Fixtures for glue work are clamped to this plate, on the deck of a small dispensing robot. Origin: the plate's centre on the deck's surface, y toward the back.

Under the 1.5 mm deck sheet lie two steel beams, at y ±30, with M5 threads at x ±70. The front beam also has 4 mm reamed holes at x ±82 for locating the plate; it must return to the same place after cleaning.

Fixtures measure up to 180 x 140 mm and use M4 screws. Some are changed daily and must repeat their position. With the work they weigh up to 15 kg. The needle reaches at least 145 to each side, 74 behind the centre, and beyond the deck's front. Free deck: x ±190, y −142 to 179. The top must be flat and clear, since fixtures slide across it. Silicone gets scraped off it. 300 a year.

Flatness, threads and a scrapable surface point to 6061-T6, milled on both faces and anodised. The plate is 220 x 170, 20 and 15 mm beyond the largest fixture on each side.

Thickness follows from the screws: an M5 head needs a 5 mm counterbore to lie flush, and 3 mm stays under it, so 8 mm. That also gives the M4 threads twice their diameter. With 150 N in the middle, between screws 140 mm apart, the plate bends about 0.02 mm.

Thirty M4 holes stand in six columns and five rows at 37 mm pitch. The last row lies 74 behind the centre, where the needle's reach ends. Four reamed 4 mm holes at x ±70, y ±10 locate fixtures by dowels.

Two dowels are pressed into blind holes in the underside and drop into the front beam. The holes are 5 mm deep and don't break through, so no glue gets in from above.

The model, in CadQuery:

```python
"""Work plate."""

import cadquery as cq

LEAD_IN = 0.3
CLEARANCE = {2.5: 2.9, 3: 3.4, 4: 4.5, 5: 5.5, 6: 6.6}  # ISO 273, medium
COUNTERBORE = {3: 6.2, 4: 8, 5: 9.5, 6: 11}
DOWEL_D, DOWEL_FIT = 4, 0.02  # ISO 2338; its hole is so much under or over
PLATE_W, PLATE_D, PLATE_T = 220, 170, 8
PLATE_SCREW_X, PLATE_SCREW_Y, FIXTURE_Y = 70, 30, 10
PLATE_PITCH, PLATE_COLUMNS, PLATE_ROWS = 37, 6, 5
PLATE_DOWEL_X = 82
PLATE_DOWEL_DEEP = 5


def dowel_hole():
    """A blind hole for a tight dowel: lead-in, reamed fit, pilot and drill point, upwards from the origin."""
    d = DOWEL_D - DOWEL_FIT
    r, core = d / 2, round(d - 0.1, 1) / 2
    drilled = PLATE_DOWEL_DEEP + 1
    return (
        cq.Workplane("XZ")
        .polyline([
            (0, 0),
            (r + LEAD_IN, 0),
            (r, LEAD_IN),
            (r, PLATE_DOWEL_DEEP),
            (core, PLATE_DOWEL_DEEP),
            (core, drilled),
            (0, drilled + 0.6 * core),
        ])
        .close()
        .revolve(360, (0, 0), (0, 1))
    )


piece = (
    cq.Workplane("XY")
    .box(PLATE_W, PLATE_D, PLATE_T, centered=(True, True, False))
    .edges("|Z")
    .chamfer(1)
)

# Counterbored holes for the M5 plate screws
piece = (
    piece.faces(">Z")
    .workplane(origin=(0, 0, PLATE_T))
    .rect(2 * PLATE_SCREW_X, 2 * PLATE_SCREW_Y, forConstruction=True)
    .vertices()
    .cboreHole(CLEARANCE[5], COUNTERBORE[5], 5)
)

# M4 work holes
piece = (
    piece.faces(">Z")
    .workplane(origin=(0, 0, PLATE_T))
    .rarray(PLATE_PITCH, PLATE_PITCH, PLATE_COLUMNS, PLATE_ROWS)
    .hole(4)
)

# Reamed fixture holes with a lead-in
fixture_d = DOWEL_D + DOWEL_FIT
piece = (
    piece.faces(">Z")
    .workplane(origin=(0, 0, PLATE_T))
    .rect(2 * PLATE_SCREW_X, 2 * FIXTURE_Y, forConstruction=True)
    .vertices()
    .cskHole(fixture_d, fixture_d + 2 * LEAD_IN, 90)
)

# Dowel holes in the underside
for x in (-PLATE_DOWEL_X, PLATE_DOWEL_X):
    piece = piece.cut(dowel_hole().translate((x, -PLATE_SCREW_Y, 0)))

result = piece
```
